A picking robot drops cucumbers into a plastic crate on its deck. Your part keeps that crate in place while the vehicle starts and stops, and lets a worker lift it straight out and set a fresh one in without aiming.

The crate measures 460 x 300 mm outside and is 222 mm high. It stands on a foot rim of 432 x 272 mm, 6 mm deep, and is hollow within that rim. It carries 150 N of cucumbers and weighs 14 N itself, so 164 N when full.

Below are two level rails, 40 mm wide, that run along the crate's length. Their middles lie 110 mm to each side of the crate's centre line, and they offer M8 threads anywhere along their top. Expect water, sap and knocks from crates. Fifty a year.

A shallow tray does it: a floor with four sides folded up. At 50 a year I cut it by laser and bend it, so there is no tooling. The sheet is 2.28 mm 5052-H32, which takes the 3 mm inside bends and doesn't rust; paint covers it.

Inside it measures 471 x 311 mm, which leaves 5.5 mm of play on every side. The sides stand 54 mm high at the corners and ends; the long ones drop to 31 mm in between. The corners stay open, with the bends stopping 1 mm short, so nothing needs welding. Left square, the eight upper corners of the sides could cut a worker's hand or leg, so the laser outline rounds them to 5 mm, and all edges are broken before painting.

Four 9 mm holes at ±170 and ±110 mm lie over the rails. Low button heads, 4.4 mm high, fit under the crate's 6 mm rim. The long rims land about 5 mm outside the rails, and one lands 10.3 mm outside when the crate sits against a long side. The rails' edges are rounded by 3 mm, so the lever grows to 13.3 mm: 82 N x 13.3 mm over 432 mm of sheet gives about 3 MPa, and the sheet yields only at some 160 MPa.

CAD program (FreeCAD, mm):

```python
"""Crate holder."""

import math
import FreeCAD as App
import Part
from FreeCAD import Vector

CLEAR = {2: 2.4, 2.5: 2.9, 3: 3.4, 4: 4.5, 5: 5.5, 6: 6.6, 8: 9}


class RAIL:  # 40 x 40 profile, slot 8
    y = 110


class CRATE:
    x = 460
    y = 300


class HOLDER:
    thick = 2.28
    radius = 3
    play = 5.5
    high = 54
    low = 31
    corner = 56
    ramp = 26
    relief = 1
    round = 5


HOLDER_SCREWS = [(x, y) for x in (-170, 170) for y in (-RAIL.y, RAIL.y)]
HOLDER.floor = tuple(size + 2 * (HOLDER.play - HOLDER.radius) for size in (CRATE.x, CRATE.y))  # the flat between the bends
HOLDER.dip = HOLDER.floor[0] / 2 - HOLDER.corner

h = HOLDER


def channel(across, along):
    """A floor with two bent-up sides, open along y."""
    start = h.relief - along / 2
    flat = across / 2
    inner = h.radius
    outer = h.radius + h.thick

    def point(x, z):
        return Vector(x, start, z)

    def line(a, b):
        return Part.LineSegment(point(*a), point(*b)).toShape()

    def bend(side, radius, a, b):
        reach = radius * math.sqrt(0.5)
        middle = point(side * (flat + reach), outer - reach)
        return Part.Arc(point(*a), middle, point(*b)).toShape()

    edges = [
        line((-flat - outer, h.high), (-flat - outer, outer)),
        bend(-1, outer, (-flat - outer, outer), (-flat, 0)),
        line((-flat, 0), (flat, 0)),
        bend(1, outer, (flat, 0), (flat + outer, outer)),
        line((flat + outer, outer), (flat + outer, h.high)),
        line((flat + outer, h.high), (flat + inner, h.high)),
        line((flat + inner, h.high), (flat + inner, outer)),
        bend(1, inner, (flat + inner, outer), (flat, h.thick)),
        line((flat, h.thick), (-flat, h.thick)),
        bend(-1, inner, (-flat, h.thick), (-flat - inner, outer)),
        line((-flat - inner, outer), (-flat - inner, h.high)),
        line((-flat - inner, h.high), (-flat - outer, h.high)),
    ]
    return Part.Face(Part.Wire(edges)).extrude(Vector(0, along - 2 * h.relief, 0))


long_sides = channel(*h.floor[::-1]).rotated(Vector(0, 0, 0), Vector(0, 0, 1), 90)
short_sides = channel(*h.floor)
tray = long_sides.fuse(short_sides).removeSplitter()

# the sides' upper corners, safe to the hand; all edges are broken before painting
corners = [e for e in tray.Edges if abs(e.CenterOfMass.z - h.high) < 0.001 and e.Length < 2 * h.thick]
tray = tray.makeFillet(h.round, corners)

# the long sides are low between the corners
dip = Part.makePolygon([
    Vector(-h.dip, -CRATE.y, h.high),
    Vector(h.ramp - h.dip, -CRATE.y, h.low),
    Vector(h.dip - h.ramp, -CRATE.y, h.low),
    Vector(h.dip, -CRATE.y, h.high),
    Vector(-h.dip, -CRATE.y, h.high),
])
tray = tray.cut(Part.Face(dip).extrude(Vector(0, 2 * CRATE.y, 0)))

for x, y in HOLDER_SCREWS:
    tray = tray.cut(Part.makeCylinder(CLEAR[8] / 2, h.thick + 2, Vector(x, y, -1)))

result = tray
Part.show(result)
```
